A robot's swing motor has its power plug about 1.65 m above the floor, where tools and hands knock against it. A guard is needed.

The motor's side face is flat and upright, with two M5 threads 56 mm apart on a level line. The plug's axis lies 50 mm above the middle of that line. The plug is 44 mm across and stands 56 mm out from the face. Its cable, 14 mm thick, leaves outward and bends down. Below the threads stands the round rim of the motor's adapter: its top lies 29 mm under their line, and it reaches 40 mm out from the face.

The plug must be unscrewed by hand with the guard in place. Reckon with a sideways knock of 300 N at the guard's outermost point. The air is dusty but dry. Two motors per robot make 600 guards a year.

A knock comes from the side, so two walls beside the plug are enough, and the front stays open for the hand. That is a U of sheet steel: laser-cut S235, 4 mm thick, with two bends.

It is 100 mm wide outside and 92 inside, which leaves 24 mm on each side of the plug for fingers. The back has a 48 mm slot, open at the top, that passes round the plug. The guard can therefore be fitted or removed with the plug connected.

The wings stand about 74 mm out at the plug's axis, beyond its 56 mm. Below it they run out to a rounded nose at 110 mm, where the cable bends down.

A 300 N push at the nose bends a wing's 92 mm root with 300 × 102 = 30.6 N·m. Its section modulus is 92 × 4² / 6 = 245 mm³, so the bending stress is 125 MPa, under the steel's 235.

Left sharp, a wing's nose is a corner of 49 degrees, about 1.55 m above the floor, and can cut a hand or a face. So the noses are rounded to a radius of 10 mm and the wings' upper corners to 5 mm. All cut edges are broken by 0.5 mm, except at the two screw holes, which the heads cover. The noses end 110 mm out, still well beyond the plug.

CAD program (CadQuery, mm):

```python
"""Plug guard. The origin lies on the motor's side face, midway between the two threads; y points up and z out from the face."""

import cadquery as cq

EDGE_BREAK = 0.5  # the chamfer on cut edges that a hand meets
CLEARANCE = {5: 5.5}
POWER_SOCKET = 40

GUARD_T, GUARD_HALF, GUARD_BEND = 4, 50, 4
GUARD_WING = [(-24, 0), (-24, 42), (-46, 118), (68, 66), (68, 0)]  # along the motor, out from it
GUARD_NOTCH = (50, POWER_SOCKET + 8)  # round the plug: its middle, its width
GUARD_ROUNDS = [(2, 10), (3, 5)]  # the wing's nose and its upper corner: place in the outline, radius

guard = cq.Workplane("YZ").workplane(offset=-GUARD_HALF).polyline(GUARD_WING).close().extrude(2 * GUARD_HALF)
for k, r in GUARD_ROUNDS:
    guard = guard.edges(cq.selectors.NearestToPointSelector((0, *GUARD_WING[k]))).fillet(r)
guard = guard.edges("|Y").fillet(GUARD_BEND + GUARD_T)

inside = (
    cq.Workplane("XY")
    .box(2 * (GUARD_HALF - GUARD_T), 300, 120, centered=(True, True, False))
    .edges("|Y and <Z")
    .fillet(GUARD_BEND)
    .translate((0, 0, GUARD_T))
)
notch = (
    cq.Workplane("XY")
    .center(0, GUARD_NOTCH[0] + 30)
    .slot2D(60 + GUARD_NOTCH[1], GUARD_NOTCH[1], 90)
    .extrude(GUARD_T)
)
guard = guard.cut(inside).cut(notch)

# all edges are broken but those across the sheet, as long as it is thick, and those along the bends, as long as the back is high
high = GUARD_WING[-1][0] - GUARD_WING[0][0]
guard = guard.edges().filter(lambda e: round(e.Length(), 3) not in (GUARD_T, high)).chamfer(EDGE_BREAK)

screws = cq.Workplane("XY").pushPoints([(-28, 0), (28, 0)]).circle(CLEARANCE[5] / 2).extrude(GUARD_T)

result = guard.cut(screws)
```
